This piece backs the pressure-sensitive edge round the tail of a driverless forklift and softens knocks. x runs forward from the truck's rear face, y from its centre line.

It hangs under a steel carrier plate. The plate covers x -80 to 10 behind the tail and turns forward round both corners to x 130. Its outer edge lies at y 580 with a 50 mm corner radius, and tapers from x 40 to y 515 at its front end. Its inner edge runs forward along y 430 to x 45, then out to y 465 at the front end. The floor is 64 mm below the plate; keep 40 mm free.

The safety edge, 20 mm high, is glued round the outer rim. Six flanged sleeves, 10 mm across and 18 mm long above the flange, clamp the piece at (-55, ±140), (-55, ±420) and (65, ±535). Scanner screw heads, 10 mm across and 6 mm high, stand below the plate at (8, ±543) and (-28, ±507). We build 150 trucks a year, for oily indoor floors.

The glued edge needs a flat backing as high as itself, so the piece is 20 mm thick. That leaves 44 mm above the floor. The sleeves leave only 18 mm between plate and flange, so they squeeze the rubber by a tenth and hold it without crushing it further.

I cut it from 20 mm nitrile rubber (NBR) sheet. The section is the same everywhere, so a mould would add nothing but its price at this volume. Nitrile stands mineral oil. EPDM swells in it, and on an oily floor that would loosen the glued safety edge. The safety edge itself is specified in EPDM and would swell off its glue just the same, and so would the side bumpers that carry it on along the flanks. I'm asking their designers for a nitrile profile, 20 mm high as before, and for side bumpers of the same 20 mm nitrile sheet.

The outline follows the carrier plate, so the safety edge bears on rubber all the way round. Six 10 mm holes fit the sleeves closely. Four 20 mm holes clear the scanner screws' heads and let a key reach them with the bumper in place.

CAD program (build123d, mm):

```python
"""Rear bumper, cut from 20 mm nitrile rubber sheet."""

from build123d import *

SIDES = (-1, 1)  # right, left
CUT = Mode.SUBTRACT
LIGHT = 10
HALF_WIDTH = 510
SILL = 70
CORNER_SCANNER = (-10, HALF_WIDTH + 15)
BUMPER_REAR = -80
BUMPER_Y = 580
BUMPER_JOINT = 130
BUMPER_HIGH = 20
STRIP_Y = 490
STRIP_WIDE = 50
BUMPER_RIM = [(BUMPER_REAR, BUMPER_Y, 50), (40, BUMPER_Y, 20), (BUMPER_JOINT, STRIP_Y + STRIP_WIDE / 2)]
BUMPER_SCREWS = [(-55, y) for y in (-420, -140, 140, 420)] + [(65, s * 535) for s in SIDES]
SLEEVE_D = 10


def spot(place, *at):
    return (place * Pos(*at)).position


def outline(*corners, mode=Mode.ADD):
    """A polygon; a third number rounds that corner."""
    if sum(a[0] * b[1] - b[0] * a[1] for a, b in zip(corners, corners[1:] + corners[:1])) < 0:
        corners = corners[::-1]
    face = Face(Wire.make_polygon([c[:2] for c in corners]))
    for u, v, radius in (c for c in corners if len(c) == 3):
        face = face.fillet_2d(radius, [face.vertices().sort_by_distance((u, v, 0))[0]])
    add(face, mode=mode)


def both_sides(*corners):
    """The corners of a plan's left half, and their mirror images."""
    return [*corners, *[(c[0], -c[1], *c[2:]) for c in reversed(corners)]]


def holes(diameter, spots):
    with Locations(*spots):
        Circle(diameter / 2, mode=CUT)


def bumper_plan():
    outline(*both_sides(*BUMPER_RIM, (BUMPER_JOINT, STRIP_Y - STRIP_WIDE / 2), (45, 430), (LIGHT, 430, 10)))


def scanner_place(side):  # a scanner stands on each corner of the carrier plate, turned by 45 degrees
    return Pos(CORNER_SCANNER[0], side * CORNER_SCANNER[1], SILL) * Rot(0, 0, -side * 45)


SCANNER_SCREWS = [(0, -25), (0, 25)]
SCANNER_HOLES = [tuple(spot(scanner_place(s), *at))[:2] for s in SIDES for at in SCANNER_SCREWS]

with BuildPart() as rubber:
    with BuildSketch():
        bumper_plan()
        holes(SLEEVE_D, BUMPER_SCREWS)
        holes(20, SCANNER_HOLES)
    extrude(amount=-BUMPER_HIGH)

result = rubber.part
```
